- Carries the rotor, brake hub and resolver of a servo motor and drives the load.
- Datum: flange face x = 0, rearward positive.
- Output: 11 k6, x = -23 to 0, M4 centre hole.
- Seal lip on 12 diameter, x = 1.2 to 5.2.
- Front bearing 12 x 10 from 6.5; 1 mm circlip ahead of it.
- Rotor hub: 15 H7 bore, 27.6 long, from 23.4, pressed on from the rear.
- Brake hub: 12 bore, 66.5 to 78.5, slides 1 mm forward and 0.3 mm rearward to set the brake's gap, then locked by a set screw on the key; key 4 x 4 x 8.
- Rear bearing 10 x 8 from 95; then spacer and resolver rotor, 10 bore, to 124.6, clamped by an M8 x 1 nut 4 high.
- Loads: 250 N across at x = -11.5, 75 N rearward on the nose, 3 Nm, brake 1.5 Nm, 11,000 r/min.
- 3,000 a year.

Everything slides on from one end or the other, so the diameters rise from both ends to a single 17 mm collar. The front bearing stops on its front face, the rotor hub on its rear face.

Bending is greatest at the front bearing's centre: 250 N x 23 mm over a 12 mm section is 34 MPa. Stiffness and fits set the diameters, not strength. I use 42CrMo4 because it also hardens: the seal's lip runs at 6.9 m/s and needs a hard track.

The piece is turned from both ends and its seats are ground between centres, so they share one axis. No wheel can grind a seat square into its shoulder, so the corners at x = 0, 16.5, 23.4, 65.2 and 95 each have a radius of 0.2 mm, 0.3 mm at most, to stay clear of the chamfers on the bearings and the hub. The neck ends at 65.2 because at 65.5 the radius there would take up to 0.3 mm of the brake hub's 1 mm forward. Bearing journals are k5. The hub seat is 15.04 mm for a press fit, and the 14.5 mm neck behind it lets the hub pass freely. The brake seat, 11.98 mm, is a sliding fit with a keyway 2.5 mm deep. A 6.4 mm relief lies ahead of the M8 x 1 thread, under the end of the resolver rotor, so the nut can clamp it.

The part in build123d (millimetres):

```python
"""Shaft, built along Z: z here is the brief's x, 0 at the flange face and positive rearward."""

from math import radians, tan
from build123d import *

LEAD_IN = 0.5
TAP_DRILL = {2.5: 2.05, 3: 2.5, 4: 3.3}
FRONT_BEARING, REAR_BEARING = (12, 32, 10, 18.4), (10, 26, 8, 15.1)  # 6201, 6000
FRONT_BEARING_X, REAR_BEARING_X = 6.5, 95
SHAFT_CLIP = (11.5, 1, 15)
CLIP_PLAY = 0.1
SHEETS = 72
SHEET_T = 0.35
STACK_X, STACK_L = 24.6, SHEETS * SHEET_T
HUB_BORE = 15
HUB_END = 1.2
HUB_X, HUB_L = STACK_X - HUB_END, STACK_L + 2 * HUB_END
SHAFT_D, SHAFT_L, SHAFT_CHAMFER = 11, 23, 0.8
CENTRE_D, CENTRE_THREAD, CENTRE_DRILL = 5, 10, 14
JOURNAL_FIT, HUB_FIT = 0.005, 0.04  # the journals are k5
COLLAR_D, NECK_D, BRAKE_SEAT_D, RESOLVER_SEAT_D = 17, 14.5, 11.98, 9.98
NUT_D = 8
RELIEF_D, RELIEF_W, RELIEF_X, TAIL_X = 6.4, 2.5, 121.8, 129.5
KEY_W, KEY_L, KEY_DEPTH, KEY_X = 4, 8, 2.5, 70.8  # DIN 6885 A
BRAKE_HUB_X = 66.5
HUB_TRAVEL = 1
GRIND_R, GRIND_MAX_R = 0.2, 0.3  # corners between the ground seats and their shoulders
SPACER_X = REAR_BEARING_X + REAR_BEARING[2]


def half_section(points, rounds=()):
    """The half section of a round piece, from (radius, z) points; rounds: (point's index, fillet radius)."""
    with BuildSketch(Plane.XZ) as section:
        Polygon(*points, align=None)
        for index, radius in rounds:
            fillet(section.vertices().sort_by_distance((*points[index], 0))[0], radius)
    return section.sketch


def annulus(bore, outside, z):
    with BuildSketch(Plane.XY.offset(z)) as ring:
        Circle(outside / 2)
        Circle(bore / 2, mode=Mode.SUBTRACT)
    return ring.sketch


FRONT_JOURNAL_D, REAR_JOURNAL_D = FRONT_BEARING[0] + JOURNAL_FIT, REAR_BEARING[0] + JOURNAL_FIT
CLIP_GROOVE_X = FRONT_BEARING_X - SHAFT_CLIP[1] - CLIP_PLAY
KEY_FLOOR = BRAKE_SEAT_D / 2 - KEY_DEPTH


def shaft_steps():
    """Each step of the shaft as diameter, from, to."""
    ends = [(SHAFT_D, 0), (FRONT_JOURNAL_D, FRONT_BEARING_X + FRONT_BEARING[2]), (COLLAR_D, HUB_X), (HUB_BORE + HUB_FIT, HUB_X + HUB_L + 1), (NECK_D, BRAKE_HUB_X - HUB_TRAVEL - GRIND_MAX_R),
            (BRAKE_SEAT_D, REAR_BEARING_X), (REAR_JOURNAL_D, SPACER_X), (RESOLVER_SEAT_D, RELIEF_X), (NUT_D, TAIL_X)]
    return [(d, start, end) for (d, end), start in zip(ends, [-SHAFT_L] + [end for _, end in ends])]


def lead_in(step):
    """A low step is all chamfer."""
    return step if step < 0.4 else 0.3


def shaft_outline(steps):
    """(radius, z) from nose to tail, with a lead-in at both ends and at each step more than 0.1 high."""
    points = []
    for k, (d, start, end) in enumerate(steps):
        a = lead_in((d - steps[k - 1][0]) / 2) if k else SHAFT_CHAMFER
        b = lead_in((d - steps[k + 1][0]) / 2) if k < len(steps) - 1 else LEAD_IN
        points += [(d / 2 - a, start), (d / 2, start + a)] if a > 0.1 else [(d / 2, start)]
        points += [(d / 2, end - b), (d / 2 - b, end)] if b > 0.1 else [(d / 2, end)]
    return [p for k, p in enumerate(points) if k == 0 or (Vector(p) - Vector(points[k - 1])).length > 1e-6]


nose, steps = -SHAFT_L, shaft_steps()
outline = [(0, nose), *shaft_outline(steps), (0, TAIL_X)]
# Each shoulder has a radius for the grinding wheel; low steps need none, and the relief clears the last
corners = [(outline.index((min(a[0], b[0]) / 2, b[1])), GRIND_R) for a, b in zip(steps, steps[1:-1]) if abs(a[0] - b[0]) / 2 >= 0.4]
with BuildPart() as shaft:
    revolve(half_section(outline, corners))
    for start, width, root in ((CLIP_GROOVE_X, SHAFT_CLIP[1] + CLIP_PLAY, SHAFT_CLIP[0]), (RELIEF_X, RELIEF_W, RELIEF_D)):
        extrude(annulus(root, COLLAR_D, start), amount=width, mode=Mode.SUBTRACT)
    # Centre holes: tapped at the nose, plain at the tail
    revolve(half_section([(0, nose), (CENTRE_D / 2, nose), (2, nose + (CENTRE_D / 2 - 2) / tan(radians(30))), (2, nose + CENTRE_THREAD), (TAP_DRILL[4] / 2, nose + CENTRE_THREAD),
                          (TAP_DRILL[4] / 2, nose + CENTRE_DRILL), (0, nose + CENTRE_DRILL)]), mode=Mode.SUBTRACT)
    revolve(half_section([(0, TAIL_X), (1.5, TAIL_X), (0, TAIL_X - 1.5 / tan(radians(30)))]), mode=Mode.SUBTRACT)
    with BuildSketch(Plane((0, KEY_FLOOR, KEY_X), x_dir=(0, 0, 1), z_dir=(0, 1, 0))):
        SlotOverall(KEY_L, KEY_W)
    extrude(amount=KEY_W, mode=Mode.SUBTRACT)

result = shaft.part
```
